A drone's 5 mm thick HDPE spray tank hangs by its shoulder on load cells, and needs a foot at each front one, 400 a year. Datum is the cup's axis at the shoulder's flat underside. The load cell's rim lies 12 mm below, 28 mm outside, round a cup of 20 mm bore and 12 mm depth. The cell's bar runs aft from it, 2 mm lower than the rim, and must not be touched.

The tank's side wall drops 18 mm inboard of the axis, and a battery lead passes 16 mm outboard. The foot must carry 530 N down, locate the tank sideways without jamming the weighing, and lift out with the tank. It is washed with pesticide residue.

HDPE is the only sensible material, since it welds to the tank and shrugs off the chemicals. I mill the foot from thick plate and weld it on in a jig.

A thin tank wall doesn't like point loads, so the foot is a long seat of 28 × 100 mm. At 530 N the mean pressure on the shoulder is 0.2 MPa. The seat reaches 20 mm forward of the cup's axis and 80 mm aft, so the load enters 30 mm ahead of its middle. Taken as stiff, it presses with about 0.6 MPa at the front end and pulls on the weld with about 0.2 MPa at the aft end, both little for HDPE. Its 28 mm width leaves 4 mm to the tank's side and 2 mm to the battery lead. At 12 mm thick it rests on the cup's rim alone and stays 2 mm above the bar.

Below it stands an 18 mm pin, 11 mm long. It has 1 mm of play all round in the cup and 1 mm under its end, so the weight goes through the rim and the pin only locates.

CAD program (CadQuery, mm):

```python
"""Front tank peg."""

import cadquery as cq

PEG_SEAT = ((-20, 80), (-50, 75))
PEG_W = 28
PEG_T = 12
TANK_PEG = 18
PEG_L = 11


def make_tank_peg(start, end):
    """A long seat, welded under the shoulder in a jig, spreads the load into the walls; it rests on a load cell, and its pin stands in the cell's cup."""
    return (
        cq.Workplane("XY")
        .box(PEG_W, end - start, PEG_T, centered=(True, True, False))
        .edges("|Z")
        .fillet(10)
        .translate((0, (start + end) / 2, -PEG_T))
        .union(cq.Workplane("XY", origin=(0, 0, -PEG_T)).circle(TANK_PEG / 2).extrude(-PEG_L))
    )


result = make_tank_peg(*PEG_SEAT[0])
```
